Where a camera head's slowly turning spindle leaves its housing, this ring runs on the spindle and keeps water out.

- Spindle: stainless steel, 17 mm across, up to 30 degrees a second, either way, endless.
- Housing: a recess 21.5 mm across and 2 mm deep, open to the front. Its floor has a 17.4 mm hole for the spindle. A flat washer covers the front.
- A greased O-ring, 19 x 1.5, is already in the recess when this part is pushed in from the front. It lies against the outer wall and leaves an opening of 18.5 mm. It must end up squeezed 15 to 20% and press this part inward.
- Water at up to 5 bar from the front, with fine grit.
- The drive gives 0.22 N m, of which the seal may use half.
- Quantity: 1,200 a year.

Rubber running on the spindle would take too much of the drive's torque, so I put PTFE between them. It slides at a friction of about 0.1 and needs no grease. The O-ring supplies the spring that PTFE lacks.

The bore is 17 mm, the spindle's own size, and the O-ring closes it. The outside is 19 mm, which leaves 1.25 mm for the 1.5 mm cord: 17% squeeze. The length is 1.9 mm. At 2 mm, the recess's full depth, the ring would have no end play, and one turned slightly long would lift the washer. The square end therefore stops 0.1 mm short of the recess's mouth.

A square 19 mm end would catch on the O-ring's 18.5 mm opening. The leading end therefore has a 20 degree taper, 0.8 mm long, with rounded edges, and starts at about 18.1 mm. That end then rests on the floor, on about 21 mm². Water at 5 bar presses it there with 28 N, or 1.4 MPa, which PTFE stands. I turn it from rod with the taper outward, so that the seating face is cut clean and not parted off.

The model, in build123d:

```python
"""Pan seal. z runs along the spindle toward the front; the recess's floor is at z = 84 and its mouth at z = 86."""

from math import acos, radians, sin, sqrt, tan
from build123d import *

BARREL_Z = (21, 86)
SEAL_Z = (84, BARREL_Z[1])
SEAL_LAND_R = 8.5
PAN_SEAL_PLAY = 0.1  # the seal ends so far short of the recess's mouth, so that it doesn't lift the washer
PAN_SEAL_R, SEAL_LEAD_L, SEAL_LEAD_ANGLE = 9.5, 0.8, 20  # the seal goes into its greased O-ring with this lead-in first, whose edges are rounded (ISO 3601-2)
PAN_SEAL = [(SEAL_LAND_R, SEAL_Z[0]), (PAN_SEAL_R - SEAL_LEAD_L * tan(radians(SEAL_LEAD_ANGLE)), SEAL_Z[0], 0.2), (PAN_SEAL_R, SEAL_Z[0] + SEAL_LEAD_L, 0.4),
            (PAN_SEAL_R, SEAL_Z[1] - PAN_SEAL_PLAY), (SEAL_LAND_R, SEAL_Z[1] - PAN_SEAL_PLAY)]


def outline(points):
    """A face from corners (x, y); a third number rounds the corner, or chamfers it if negative; a bare number is an arc's radius."""
    spots = [p for p in points if isinstance(p, tuple)]
    arcs = {sum(isinstance(q, tuple) for q in points[:k]) - 1: p for k, p in enumerate(points) if not isinstance(p, tuple)}
    ends = []
    for before, here, after in zip(spots[-1:] + spots[:-1], spots, spots[1:] + spots[:1]):
        p, size = Vector(here[:2]), here[2] if len(here) > 2 else 0
        a, b = (Vector(before[:2]) - p).normalized(), (Vector(after[:2]) - p).normalized()
        half = acos(max(-1, min(1, a.dot(b)))) / 2
        back = size / tan(half) if size > 0 else -size
        ends.append((p + a * back, p + (a + b).normalized() * (size / sin(half) - size) if size > 0 else None, p + b * back))
    edges = []
    for k, (start, middle, end) in enumerate(ends):
        if (end - start).length > 1e-6:
            edges.append(Edge.make_line(start, end) if middle is None else Edge.make_three_point_arc(start, middle, end))
        to = ends[(k + 1) % len(ends)][0]
        if k in arcs:
            chord = to - end
            rise = abs(arcs[k]) - sqrt(arcs[k] ** 2 - chord.length ** 2 / 4)
            edges.append(Edge.make_three_point_arc(end, (end + to) / 2 + Vector(-chord.Y, chord.X).normalized() * rise * (1 if arcs[k] > 0 else -1), to))
        elif (to - end).length > 1e-6:
            edges.append(Edge.make_line(end, to))
    face = Face(Wire(edges))
    return face if face.normal_at().Z > 0 else -face


def half(profile):
    """The half section of a round piece, from (radius, z)."""
    return Plane.XZ * outline(profile)


def place(at, z, x=None):
    return Location(Plane(origin=at, x_dir=x, z_dir=z))


def drill(*sets):
    for h in sets:
        wall = [(h.sink / 2, 0), (h.d / 2, (h.sink - h.d) / 2)] if h.sink else [(h.d / 2, 0)]
        core = (h.d - h.pitch) / 2
        wall += [(h.d / 2, h.thread), (core, h.thread), (core, h.depth)] if h.thread else [(h.d / 2, h.depth)]
        tool = Solid.revolve(half([(0, 0), *wall, (0, h.depth)]), 360, Axis.Z)
        add([place(at, h.along) * tool for at in h.at], mode=Mode.SUBTRACT)


profile = PAN_SEAL
holes = ()

with BuildPart() as piece:
    revolve(half(profile), Axis.Z)
    drill(*holes)

result = piece.part
```
